Clamped into a 19 mm rubber hose, this tube leads about 10 L/min of oil from the reservoir to a steering pump on a car engine. Its other end enters the side of a round steel body, 25 mm across, in a 19.1 mm socket whose bottom is 5 mm from the body's axis, and must be joined there for good without leaks; the free end should lie 55 to 60 mm from that axis. The hose must not creep off under vibration at up to 120 °C, a push-on dust cap needs something to grip during storage, and 20,000 tubes a year are required.

The tube is 52.5 mm long, so its free end lies 57.5 mm from the body's axis and 45 mm stands clear for hose and clamp. It is turned from mild steel S235 pipe, which brazes to the steel body, and is zinc plated together with it afterwards.

The outside is 19 mm, to fit both the hose and the socket with 0.05 mm all round for the copper. A 16 mm bore leaves a 1.5 mm wall and keeps the oil at 0.8 m/s, which matters on a suction line.

A rounded bead, about 20.3 mm across, stands 8 mm from the free end. Behind it are some 34 mm of plain tube for the clamp, so the hose can't creep off over the bead, and the cap snaps over the same bead. The free end is chamfered to start the hose.

CAD program (CadQuery, mm):

```python
"""Elbow tube, along z from its brazed end at z = 0, which lies 5 mm from the body's axis. The hose bead is turned, not rolled from inside."""

import cadquery as cq

TUBE_D = 19
TUBE_L = 52.5
BEAD_D = 20.4
BEAD_AT = 8
TUBE_BORE = 16


def outline(points):
    """A closed sketch through points; a third number rounds that corner."""
    corners = [p[:2] for p in points]
    sketch = cq.Sketch().polygon([*corners, corners[0]])
    for p in points:
        if len(p) > 2:
            corner = cq.selectors.NearestToPointSelector((p[0], p[1], 0))
            sketch = sketch.vertices(corner).fillet(p[2]).reset()
    return sketch


TUBE = [
    (TUBE_D / 2, 0),
    (TUBE_D / 2, TUBE_L - BEAD_AT - 2.5, 1.5),
    (BEAD_D / 2 + 0.15, TUBE_L - BEAD_AT, 3.5),
    (TUBE_D / 2, TUBE_L - BEAD_AT + 2.5, 1.5),
    (TUBE_D / 2, TUBE_L - 1),
    (TUBE_D / 2 - 0.5, TUBE_L),
]
points = [(TUBE_BORE / 2, 0), *TUBE, (TUBE_BORE / 2, TUBE_L)]

result = (
    cq.Workplane("XZ")
    .placeSketch(outline(points))
    .revolve(360, (0, 0, 0), (0, 1, 0))
)
```
